This panel closes the lower front of a pallet dispenser's cabinet, so that nobody reaches through there into the lift behind it. Beneath the panel the front stays open for the lifting arms; the line's fence, whose gate stops the machine, keeps people away from there. 30 a year.

x is from the middle, z from the floor.

- Cabinet: 2,054 mm wide over its skins. An upper panel begins at z = 1,561.
- M6 threads in the frame: x = 0, ±500 and ±1,000 at z = 820 and 1,538; ±1,000 at 1,085 and 1,400; ±410 at 845. The welded frame may be a millimetre out.
- Lifting arms pass beneath, between |x| = 410 and 910, and rise to z = 787, where the lift meets its buffers. These give 5 mm more, to 792.
- Side rails, 50 × 100 mm, stick out of the frame at x = ±1,000, z = 1,470.
- Two backstops, 100 mm wide, are bolted on over the panel at x = ±340: M8 at z = 820 and 1,165, and a sensor with an 18 mm nut at z = 910.
- Between the arms, cover as far down as z = 660. A 170 × 90 mm hatch goes there at (−200, 715), with M4 screws 144 mm apart.

The panel only guards, so it is flat 2 mm DC01 sheet, laser-cut and powder-coated. With no folds it lies fully on the frame, and the backstops clamp it there.

Its main edge stops at z = 795, 8 mm above the raised arms, and still 3 mm above them with the buffers squeezed. A hand fits in beneath this edge and could be crushed by a rising arm, so the lift may run only with the fence shut. Between the arms a tongue, 680 mm wide, runs down to 660. It ends 70 mm short of the arms' inner limit, and the backstops cover its edges. The top edge at 1,559 leaves a 2 mm seam.

The side rails cross the panel's plane, so notches open to its edges clear them by 6 mm above and below and 8 mm inward. The sheet can then be turned in between the rails.

Sixteen 8 mm holes for the M6 screws and 12 mm holes for the M8 absorb the frame's error. The sensors get 36 mm holes. Behind the hatch is a 116 × 60 mm opening with two clinch nuts, and a 76 × 6 mm slot stands beside it.

The model, in CadQuery:

```python
"""Front panel."""

import cadquery as cq

SIDES = (-1, 1)
WIDE = {6: 8, 8: 10, 10: 12}  # coarse clearance, over welded frames


def box_section(w, h, wall):
    return {"type": "box", "w": w, "h": h, "wall": wall, "r": wall + 2}


HALF_WIDTH = 1025
HEIGHT = 2250
SKIN = 2
FRAME_TOP = HEIGHT - SKIN
POST = box_section(50, 100, 4)
POST_X, INSIDE_X = HALF_WIDTH - POST["w"] / 2, HALF_WIDTH - POST["w"]
CROSS_TUBE = box_section(50, 50, 4)
BACKSTOP_BEAM_Z = 845
CROSS_ZS, SEAM_Z, HEAD_Z, TOP_Z = (820, 1165), 1560, 1920, FRAME_TOP - CROSS_TUBE["h"] / 2
PANEL_Z = 795
TONGUE_Z = 660
SEAM_GAP = 2
SEAM_ROW = 22
PANEL_XS = (-500, 0, 500)
FULL_ROWS = (CROSS_ZS[0], SEAM_Z - SEAM_ROW, SEAM_Z + SEAM_ROW, TOP_Z)  # screws right across
EDGE_ROWS = (1085, 1400, HEAD_Z)  # screws in the posts only
PANEL_SCREWS = [(x, z) for z in FULL_ROWS for x in PANEL_XS] + [(s * POST_X, z) for z in FULL_ROWS + EDGE_ROWS for s in SIDES]
BESIDE_BACKSTOPS = [(s * 410, BACKSTOP_BEAM_Z) for s in SIDES]
FRONT_SCREWS = PANEL_SCREWS + BESIDE_BACKSTOPS
HATCH_X = -200
HATCH_Z = 715
HATCH_SCREW = 72
SLIT_X = -92
RAIL_HEIGHT = 1520
RAIL_TOP_Z = RAIL_HEIGHT - POST["h"] / 2
BACKSTOP_X = 340
BOX_BOLTS = [(s * BACKSTOP_X, z) for s in SIDES for z in CROSS_ZS]
STACK_SENSOR_Z = 910


def rectangle(u, v, radius=0):
    plate = (
        cq.Workplane("XZ")
        .center(sum(u) / 2, sum(v) / 2)
        .rect(abs(u[1] - u[0]), abs(v[1] - v[0]))
        .extrude(SKIN)
    )
    return plate.edges("|Y").fillet(radius) if radius else plate


def both(size):
    return -size, size


panel = rectangle(both(HALF_WIDTH + SKIN), (PANEL_Z, SEAM_Z - SEAM_GAP / 2), 2)
panel = panel.union(rectangle(both(BACKSTOP_X), (TONGUE_Z, PANEL_Z)))
for s in SIDES:  # notches round the side rails
    panel = panel.cut(rectangle((s * (INSIDE_X - 8), s * (HALF_WIDTH + SKIN)), (RAIL_TOP_Z - 56, RAIL_TOP_Z + 56)))
panel = panel.cut(rectangle((HATCH_X - 58, HATCH_X + 58), (HATCH_Z - 30, HATCH_Z + 30), 8))

holes = (
    cq.Workplane("XZ")
    .pushPoints([(x, z) for x, z in FRONT_SCREWS if z < SEAM_Z])
    .circle(WIDE[6] / 2)
    .pushPoints(BOX_BOLTS)
    .circle(12 / 2)
    .pushPoints([(s * BACKSTOP_X, STACK_SENSOR_Z) for s in SIDES])
    .circle(36 / 2)
    .pushPoints([(HATCH_X + s * HATCH_SCREW, HATCH_Z) for s in SIDES])
    .circle(5.4 / 2)  # M4 clinch nuts
    .pushPoints([(SLIT_X, HATCH_Z)])
    .slot2D(76, 6, 90)
    .extrude(SKIN)
)

result = panel.cut(holes)
```
